The rear half of a desk robot's insides needs one frame, 50,000 a year. Datum: picture centre, and the main board's rear face; depth runs back, and plus is right as seen from behind.
- Main board: 1.7 x 12 mm screws at (±17.8, ±16), driven from behind, must reach 9.5 mm past its rear face. Locating holes 1.2 mm at (±17.8, 13.5).
- Case: seats 25.6 deep at (±13.3, -16.3) and (±16.5, 11.3), for 1.7 mm screws from behind; back wall 26.8 deep; inside about 42 x 41 mm.
- Cell: 32 x 25 x 8 mm on 2 mm tape, free to swell forward; its lead leaves on the plus side, 3 above centre.
- Speaker: 30 x 20 x 7 mm, 2 below centre, its front 25.85 deep.
- USB board: 18 x 1 mm, underside at -18.5, shoulders 18.85 deep, pushing forward with 20 N; between them a neck 10.4 mm wide runs on forward.
- Antenna: 18 x 6 mm, high at the rear.
- Plugs on the main board at (+17.6, 7) for the speaker and (+17.6, -6) for the cell must stay reachable.
- 100 N from the front passes through.

Cell in front, speaker behind: one 1.4 mm plate between them serves both. The part is injection moulded in ABS with everything along one pull.

Four angle legs stand on the main board. Their walls are 1.1 mm and they are open to the rear, so a driver reaches the screws; soles 2.5 mm thick give the screws their reach. Four bosses, 3.4 mm across, carry the 100 N to the case. The upper two take 30 N each, which on the 2.5 mm² ring at the tip is 12 MPa.

The cell's pocket is 33 x 25.6 mm. Its walls are 7 mm high, lower than tape and cell together, so the cell can swell forward. It sits 2.4 mm off centre, which leaves a lane for the plugs.

Low ribs fence the speaker. Two slots take the USB board, whose shoulders meet the plate, backed by two gussets. A shelf 20 mm wide holds the antenna at 17.5 above centre.

The model, in FreeCAD:

```python
"""Cradle.

X runs right as seen from behind and Y up, both from the picture centre. Z runs back from the case's front rim,
so the main board's rear face, the brief's datum for depth, lies at Z = BOARD_BACK = 11.475.
"""

import math
import FreeCAD as App
import Part
from FreeCAD import Vector

DRAFT = 0.5  # on the long walls along the pull
SLOPE = math.tan(math.radians(DRAFT))
WALL = 1.7
RIB, TALL_RIB = 1, 1.15  # the first is 60 percent of the case's wall
LEAD_IN, ROOT_R, EDGE_BREAK = 0.3, 0.5, 0.15
POCKET_PLAY = 0.15  # round the speaker
SEAT_PLAY = 0.2  # from the speaker's fence to the edge of the lane
DEPTH = 40
CORNER_R = 5
BACK_WALL = DEPTH - WALL  # depth of its inner face
POST_U = 17.8
POST_V = 16
PILOT_D = 1.35
CLEAR_D = 2
BOSS_D = 3.4
CASE_SCREWS = [(side * u, v) for u, v in ((13.3, -16.3), (16.5, 11.3)) for side in (-1, 1)]  # the lower pair flanks the USB socket
WELL_SINK = 1.6
WELL_FLOOR = 1.3
WELL_SEAT = DEPTH - WELL_SINK - WELL_FLOOR  # where the chassis stands on the shell
KEY_DEPTH = 12.3
SWITCH_H = 1.65
BOARD_BACK = KEY_DEPTH - SWITCH_H / 2
PEG_D = 1.1
PEG_L = 0.9
CRADLE_PEG_V = 13.5
LANE_U = 17.6  # beside the cell, where a finger reaches the two plugs
PLATE_T = 1.4
SPEAKER_V = -2
SPEAKER_W = 30
SPEAKER_H = 20
SPEAKER_T = 7
SPEAKER_GASKET_T, SPEAKER_SQUEEZE = 1.5, 0.35
SPEAKER_FACE = BACK_WALL - SPEAKER_GASKET_T * (1 - SPEAKER_SQUEEZE)
SEAT_DEPTH = SPEAKER_FACE - SPEAKER_T  # rear face of the cradle's plate
PLATE_FRONT = SEAT_DEPTH - PLATE_T
FENCE_W, FENCE_L, FENCE_H = 16, 8, 2.8  # ribs round the speaker
CELL_L = 32
CELL_W = 25
CELL_END_PLAY, CELL_SIDE_PLAY = 0.5, 0.3
CRADLE_W, CRADLE_WALL, CRADLE_WALL_H = 40, 1.1, 7
POCKET_L, POCKET_W = CELL_L + 2 * CELL_END_PLAY, CELL_W + 2 * CELL_SIDE_PLAY
CRADLE_H = POCKET_W + 2 * CRADLE_WALL
CELL_U = CRADLE_WALL + POCKET_L / 2 - CRADLE_W / 2  # to one side, which leaves the lane for the leads
LEG_U, LEG_V, LEG_SOLE = 14.6, 18.4, 2.5  # inner and outer edge of the four angle legs, and the sole under each screw
LANE_V, LEAD_SLOT_W, LEAD_SLOT_L, CELL_NOTCH_W = 4, 1.2, 4.4, 5
APRON_V, GUSSET_U, GUSSET_TIP = -19.8, 7.5, 0.95  # the plate's lower part, which carries the socket board
ANTENNA_V = 17.5
SHELF_W, SHELF_END = 20, BACK_WALL - 0.4
USB_BOARD_W = 18
USB_BOARD_T = 1
USB_BOARD_V = -18.5
NECK_GAP = 12
SLOT_PLAY = 0.1
SLOT_LIP = 1.2
SLOT_L = 6.5
CELL_EXIT = (3, 22)


def both(u, v):
    return [(-u, v), (u, v)]


def rectangle(width, height, centre):
    """A closed wire parallel to XY."""
    x, y = width / 2, height / 2
    corners = [(-x, -y), (x, -y), (x, y), (-x, y), (-x, -y)]
    return Part.makePolygon([centre + Vector(u, v, 0) for u, v in corners])


def drafted(width, height, centre, length, flare=False):
    """A block that narrows with the draft along Z, or widens if it is to core a hole."""
    change = 2 * abs(length) * SLOPE * (1 if flare else -1)
    base = rectangle(width, height, centre)
    end = rectangle(width + change, height + change, centre + Vector(0, 0, length))
    return Part.makeLoft([base, end], True, True)


def boss(height):
    """A drafted screw boss with a lead-in at its tip."""
    tip = BOSS_D / 2 - height * SLOPE
    post = Part.makeCone(BOSS_D / 2, tip, height - LEAD_IN)
    return post.fuse(Part.makeCone(tip, tip - LEAD_IN, LEAD_IN, Vector(0, 0, height - LEAD_IN)))


def pilot(depth):
    """The cored hole for a thread-forming screw, from its countersunk mouth down."""
    bottom, top = PILOT_D / 2 - depth * SLOPE / 2, PILOT_D / 2 + depth * SLOPE / 2
    hole = Part.makeCone(bottom, top, depth - LEAD_IN, Vector(0, 0, -depth))
    return hole.fuse(Part.makeCone(top, CLEAR_D / 2, LEAD_IN, Vector(0, 0, -LEAD_IN)))


def peg(length):
    """A locating peg with a lead-in."""
    pin = Part.makeCylinder(PEG_D / 2, length)
    return pin.makeChamfer(EDGE_BREAK, [e for e in pin.Edges if e.CenterOfMass.z > length - 1e-4])


def leg_well(z, inset):
    """Outline of the hollow in a leg, rounded at its root and open to the outside."""
    u, v = web_u + inset, CRADLE_H / 2 + inset
    mid_u, mid_v = web_u + ROOT_R, CRADLE_H / 2 + ROOT_R
    far_u, far_v = web_u + CORNER_R, CRADLE_H / 2 + CORNER_R
    reach = (ROOT_R - inset) * math.sqrt(0.5)
    start, end = Vector(u, mid_v, z), Vector(mid_u, v, z)
    root = Part.Arc(start, Vector(mid_u - reach, mid_v - reach, z), end)
    points = [end, Vector(far_u, v, z), Vector(far_u, far_v, z), Vector(u, far_v, z), start]
    sides = [Part.LineSegment(a, b).toShape() for a, b in zip(points, points[1:])]
    return Part.Wire([root.toShape()] + sides)


# Stands on the main board and carries cell, speaker, antenna and socket board; the shell is screwed to its bosses
web_u, lane_edge = LEG_U + CRADLE_WALL, SPEAKER_W / 2 + POCKET_PLAY + TALL_RIB + SEAT_PLAY
slot_w, slot_v = USB_BOARD_W + 2 * SLOT_PLAY, USB_BOARD_V + USB_BOARD_T / 2

# Angle legs, open to the rear for the driver
leg = drafted(CRADLE_W / 2 - LEG_U, LEG_V - POCKET_W / 2,
              Vector((LEG_U + CRADLE_W / 2) / 2, (POCKET_W / 2 + LEG_V) / 2, PLATE_FRONT), BOARD_BACK - PLATE_FRONT)
well_end = BOARD_BACK + LEG_SOLE
leg = leg.cut(Part.makeLoft([leg_well(PLATE_FRONT, 0), leg_well(well_end, (PLATE_FRONT - well_end) * SLOPE)], True, True))
leg = leg.cut(Part.makeCylinder(CLEAR_D / 2, LEG_SOLE, Vector(POST_U, POST_V, BOARD_BACK)))
legs = [leg, leg.mirror(Vector(0, 0, 0), Vector(1, 0, 0))]
legs += [s.mirror(Vector(0, 0, 0), Vector(0, 1, 0)) for s in legs]
pegs = []
for u, v in both(POST_U, CRADLE_PEG_V):
    place = App.Placement(Vector(u, v, BOARD_BACK), App.Rotation(Vector(1, 0, 0), 180))
    pegs.append(peg(PEG_L).transformed(place.toMatrix()))

# Plate, with the lane for the plugs, a slot that holds the speaker's lead and a gap for the socket board's neck
plate = Part.makeBox(2 * web_u, LEG_V - APRON_V, PLATE_T, Vector(-web_u, APRON_V, PLATE_FRONT))
plate = plate.fuse(Part.makeBox(CRADLE_W, CRADLE_H, PLATE_T, Vector(-CRADLE_W / 2, -CRADLE_H / 2, PLATE_FRONT)))
plate = plate.cut(Part.makeBox(2 * LEG_U, LEG_V, PLATE_T, Vector(-LEG_U, CRADLE_H / 2, PLATE_FRONT)))
plate = plate.fuse(Part.makeBox(SHELF_W, ANTENNA_V, PLATE_T, Vector(-SHELF_W / 2, 0, PLATE_FRONT)))
plate = plate.cut(Part.makeBox(CORNER_R, LANE_V + POCKET_W / 2, PLATE_T, Vector(lane_edge, -POCKET_W / 2, PLATE_FRONT)))
slot_straight = LEAD_SLOT_L - LEAD_SLOT_W / 2
lead_slot = Part.makeBox(LEAD_SLOT_W, slot_straight, PLATE_T, Vector(LANE_U - LEAD_SLOT_W / 2, LANE_V, PLATE_FRONT))
lead_slot = lead_slot.fuse(Part.makeCylinder(LEAD_SLOT_W / 2, PLATE_T, Vector(LANE_U, LANE_V + slot_straight, PLATE_FRONT)))
plate = plate.cut(lead_slot)
plate = plate.cut(Part.makeBox(NECK_GAP, LEG_V, PLATE_T, Vector(-NECK_GAP / 2, -CRADLE_H / 2 - LEG_V, PLATE_FRONT)))
plate = plate.removeSplitter()

# Walls round the cell, notched for its lead
cell = Vector(CELL_U, 0, PLATE_FRONT)
walls = drafted(POCKET_L + 2 * CRADLE_WALL, CRADLE_H, cell, -CRADLE_WALL_H)
walls = walls.cut(drafted(POCKET_L, POCKET_W, cell, -CRADLE_WALL_H, flare=True))
walls = walls.cut(drafted(CELL_NOTCH_W, CELL_NOTCH_W, cell + Vector(POCKET_L / 2, CELL_EXIT[0], 0), -CRADLE_WALL_H, flare=True))

# Gussets behind the socket board's shoulders
gussets = []
gusset_top = CRADLE_WALL / 2 - CRADLE_H / 2
for u, _ in both(GUSSET_U, 0):
    sections = []
    for height, reach, thickness in ((0, APRON_V + ROOT_R, CRADLE_WALL), (CRADLE_WALL_H - RIB, -CRADLE_H / 2 - LEAD_IN, GUSSET_TIP)):
        sections.append(rectangle(thickness, gusset_top - reach, Vector(u, (gusset_top + reach) / 2, PLATE_FRONT - height)))
    gussets.append(Part.makeLoft(sections, True, True))

# Fence round the speaker
fence = []
fence_u = (SPEAKER_W + 2 * POCKET_PLAY + TALL_RIB) / 2
fence_v = (SPEAKER_H + 2 * POCKET_PLAY + TALL_RIB) / 2
for side in (-1, 1):
    fence.append(drafted(FENCE_W, TALL_RIB, Vector(0, SPEAKER_V + side * fence_v, SEAT_DEPTH), FENCE_H))
    fence.append(drafted(TALL_RIB, FENCE_L, Vector(side * fence_u, SPEAKER_V, SEAT_DEPTH), FENCE_H))
fence = [s.makeChamfer(LEAD_IN, [e for e in s.Edges if e.CenterOfMass.z > SEAT_DEPTH + FENCE_H - 1e-4]) for s in fence]

# Slots for the socket board, each tied to the boss beside it
socket = Vector(0, slot_v, SEAT_DEPTH)
slots = drafted(slot_w + 2 * TALL_RIB, 2 * (slot_v - APRON_V), socket, SLOT_L)
slots = slots.cut(drafted(slot_w, USB_BOARD_T + 2 * SLOT_PLAY, socket, SLOT_L, flare=True))
slots = slots.cut(drafted(slot_w - 2 * SLOT_LIP, LEG_V, socket, SLOT_L, flare=True))
ties = []
tie_l = CASE_SCREWS[1][0] - slot_w / 2 - RIB
for u, v in CASE_SCREWS[:2]:
    middle = (u + math.copysign(slot_w / 2, u)) / 2
    ties.append(Part.makeBox(tie_l, RIB, FENCE_H, Vector(middle - tie_l / 2, v - ROOT_R - RIB / 2, SEAT_DEPTH)))

# Antenna shelf, and the bosses
shelf = drafted(SHELF_W, PLATE_T, Vector(0, ANTENNA_V - PLATE_T / 2, SEAT_DEPTH), SHELF_END - SEAT_DEPTH)
bosses = [boss(WELL_SEAT - SEAT_DEPTH).translated(Vector(u, v, SEAT_DEPTH)) for u, v in CASE_SCREWS]
pilots = [pilot(WELL_SEAT - SEAT_DEPTH).translated(Vector(u, v, WELL_SEAT)) for u, v in CASE_SCREWS]

cradle = plate.multiFuse(legs + pegs + [walls] + gussets + fence + [slots] + ties + [shelf] + bosses)
cradle = cradle.removeSplitter()
for hole in pilots:
    cradle = cradle.cut(hole)

result = cradle.removeSplitter()
Part.show(result)
```
